A rubber band pulls a small hinged hand open. Its other end needs a hold on the forearm, and that is your part.

Datum: a point on the forearm's skin, 117 mm from the elbow and 16° below the middle of the front. The limb there is eight-sided, 70 mm across flats, with corners rounded to 27.5 mm, and its skin is white cloth tape. It must not be pierced.

The band is a loop of 3.2 × 1.1 mm rubber. The hook at the far end keeps its two strands 14 mm apart, side by side round the limb. With the hand open, the band leaves toward the wrist, 38° off the surface, with about 1 N. With the hand shut it leaves at 20° with about 4 N, once a second during a show. The band must go on and off by hand. Ten a year, white.

The band's angle decides the shape. A post square to the skin would let the band climb off when it leaves at 38°. I lean the post back by 38°, away from the wrist, so it stands square to the open band. As the angle falls to 20°, the pull draws the band down toward the base.

The post is a flat slot shape, 14 × 3 mm, which keeps the strands parallel. Its head overhangs by 1.1 mm all round, the thickness of the rubber, so the loop stays on but can be stretched over it.

The base is 14 × 16 mm and about 1.5 mm thick in the middle, hollowed below to fit the limb's rounded corner. It is glued: the lift is at most 4 N × sin 20° = 1.4 N, or about 6 kPa over the whole base. The band also pulls 5 mm above the skin, which tilts the base: 4 N × cos 20° × 5 mm = 19 N mm, over 16 × 14² / 6 = 523 mm³, adds 36 kPa. The edge away from the wrist thus bears about 42 kPa, still little for contact cement. A leaning, hollowed shape in this number is best printed in PA12 powder, and it can stay white.

CAD program (CadQuery, mm):

```python
"""Cleat. The origin is the datum on the skin; x runs toward the wrist, and -y points out of the skin."""

import math
import cadquery as cq


class Limb:
    """A tapered eight-sided card tube: where it starts and ends, its half width there, and the radius of its folds."""

    def __init__(self, start, end, half_start, half_end, fold):
        self.start = start
        self.end = end
        self.half_start = half_start
        self.half_end = half_end
        self.fold = fold

    def half(self, x):
        return self.half_start + (self.half_end - self.half_start) * (x - self.start) / (self.end - self.start)


ROOT_HEIGHT = 204  # where the whole arm starts, above its lowest point; it cancels out of this part
UPPER_LENGTH, FORE_LENGTH = 225, 230
ARM_YAW, UPPER_SLOPE, ELBOW_BEND, HAND_LIFT, WHITE_OPEN = 15, 32, 37, 15, 107
TAPE = 0.5
PLAY = 0.4
ELASTIC_WIDE, ELASTIC_THICK = 3.2, 1.1  # rubber band no. 35
FACETS = 8
FORE = Limb(32, 200, 36.5, 30.5, 26)
PATCH_LAYER = 2 * TAPE
WHITE_PIN = (-4, -41)
KNUCKLE_HOOK = (68, -8, -33)
BAND_HALF = 7
CLEAT_AT, CLEAT_ANGLE, CLEAT_BASE, CLEAT_HIGH, CLEAT_THICK = 117, -16, (14, 16, 3), 5, 3
ROOT = cq.Location((0, 0, ROOT_HEIGHT))
UPPER_AT = ROOT * cq.Location((0, 0, 0), (0, 0, 1), -ARM_YAW) * cq.Location((0, 0, 0), (0, 1, 0), UPPER_SLOPE)
ELBOW_AT = UPPER_AT * cq.Location((UPPER_LENGTH, 0, 0))
FORE_AT = ELBOW_AT * cq.Location((0, 0, 0), (0, 1, 0), -ELBOW_BEND)
WRIST_AT = FORE_AT * cq.Location((FORE_LENGTH, 0, 0))
LIFT = cq.Location((0, 0, 0), (0, 1, 0), -HAND_LIFT)
HAND_AT = WRIST_AT * LIFT
WHITE_AT = HAND_AT * cq.Location((*WHITE_PIN, 0)) * cq.Location((0, 0, 0), (0, 0, 1), -WHITE_OPEN)


def point(frame, *at):
    return cq.Vector(*(frame * cq.Location(at)).toTuple()[0])


def way(frame, *toward):
    return point(frame, *toward) - point(frame, 0, 0, 0)


CLEAT_AT_FORE = cq.Location((0, 0, 0), (1, 0, 0), -CLEAT_ANGLE) * cq.Location(
    (CLEAT_AT, -FORE.half(CLEAT_AT) - PATCH_LAYER - 2 * TAPE, 0)
)
BAND_START = point(FORE_AT * CLEAT_AT_FORE, 0, -CLEAT_HIGH, 0)
BAND_SPAN = point(WHITE_AT, *KNUCKLE_HOOK) - BAND_START
RUBBER_BAND_AT = cq.Location(
    cq.Plane(BAND_START, BAND_SPAN, BAND_SPAN.cross(way(FORE_AT * CLEAT_AT_FORE, 0, 0, 1)))
)


def corners(half):
    """The corners of the limb's section, which has flats across both axes."""
    radius = half / math.cos(math.pi / FACETS)
    angles = [(2 * i + 1) * math.pi / FACETS for i in range(FACETS)]
    return [(radius * math.cos(a), radius * math.sin(a)) for a in angles]


def tube(limb, start, end, grow):
    """The limb's solid, grown outward from the outside of its card."""
    return (
        cq.Workplane("YZ", origin=(start, 0, 0))
        .polyline(corners(limb.half(start) + grow))
        .close()
        .workplane(offset=end - start)
        .polyline(corners(limb.half(end) + grow))
        .close()
        .loft(ruled=True)
        .edges("not (<X or >X)")
        .fillet(limb.fold + grow)
    )


def band_post(long):
    """A flat post with a head for the rubber band, which lies at z = 0."""
    top = cq.Workplane("XY", origin=(0, 0, ELASTIC_WIDE / 2 + PLAY))
    head = top.slot2D(2 * (BAND_HALF + ELASTIC_THICK), CLEAT_THICK + 2 * ELASTIC_THICK, 90).extrude(CLEAT_THICK / 2)
    return top.slot2D(2 * BAND_HALF, CLEAT_THICK, 90).extrude(-long).union(head)


skin = tube(FORE, FORE.start, FORE.end, PATCH_LAYER + TAPE).val().moved(CLEAT_AT_FORE ** -1)
post = (
    cq.Workplane("XZ")
    .rect(4 * BAND_HALF, 4 * BAND_HALF)
    .extrude(4 * BAND_HALF)
    .intersect(
        cq.Workplane(obj=band_post(2 * BAND_HALF).val().moved((FORE_AT * CLEAT_AT_FORE) ** -1 * RUBBER_BAND_AT))
    )
)
width, height, corner = CLEAT_BASE
cleat = (
    cq.Workplane("XZ", origin=(0, -CLEAT_THICK / 2, 0))
    .rect(width, height)
    .extrude(-CLEAT_HIGH)
    .edges("|Y")
    .fillet(corner)
    .union(post)
    .cut(cq.Workplane(obj=skin))
)

result = cleat
```
